Water must not pass between an outdoor control's panel and the operators mounted in it (IP65, -25 to +40 °C); there are seven in each control, so 210,000 seals a year. All radii are from the operator's axis: the panel has an 11.2 mm hole with a 3.2 mm wide notch reaching 12.9 mm, and through it go an 11 mm shank and a 2.9 mm wide key reaching 12.7 mm. The operator's flat bezel, 14.2 mm in radius, is held 1.2 mm above the panel by a hard legend plate, whose opening has a radius of 13.4 mm and bulges to 15.3 mm at the notch, while three small nibs in it reach in to 12.55 mm.

The hard plate fixes the gap at 1.2 mm, so the seal's own thickness sets the squeeze. At 1.6 mm it is pressed by 0.4 mm, or 25%, however hard the operator is tightened.

The ring fits the 22 mm shank and is 1.5 mm wide, which puts about 1.3 mm of rubber on the panel round the hole. At the notch that would leave a leak, so the outline has a lobe there that reaches 14.4 mm, 1.5 mm beyond the notch. A plain ring of that radius would fill the whole width under the bezel and leave no room for its hard seat. A slot in the bore lets the key through.

Outside, 0.9 mm stays free to the legend plate except at its three nibs, and the squeezed rubber spreads into it.

The seal is pressed in NBR. Cut sheet varies in thickness, and with only 0.4 mm of squeeze that matters. The mould parts halfway up the edge, which keeps flash off both sealing faces.

The model, in OpenSCAD:

```openscad
// Panel seal.

$fn = 96;

NOTCH_W = 3.2;
SHANK_R = 11;
KEY_R = 12.7;
SEAL_R = 12.5;
SEAL_LOBE_R = 9;
SEAL_LOBE_Y = -5.4;
SEAL_T = 1.6;

// A rectangle between its edges.
module span(u0, u1, v0, v1) {
    translate([min(u0, u1), min(v0, v1)])
        square([abs(u1 - u0), abs(v1 - v0)]);
}

module seal_outline() {  // its lobe goes round the panel's notch
    circle(SEAL_R);
    translate([0, SEAL_LOBE_Y])
        circle(SEAL_LOBE_R);
}

module locating_key() {  // stands in the panel's notch
    span(0.15 - NOTCH_W / 2, NOTCH_W / 2 - 0.15, -KEY_R, 1 - SHANK_R);
}

module seal() {
    translate([0, 0, -SEAL_T])
        linear_extrude(SEAL_T)
            difference() {
                seal_outline();
                circle(SHANK_R);
                locating_key();
            }
}

seal();
```
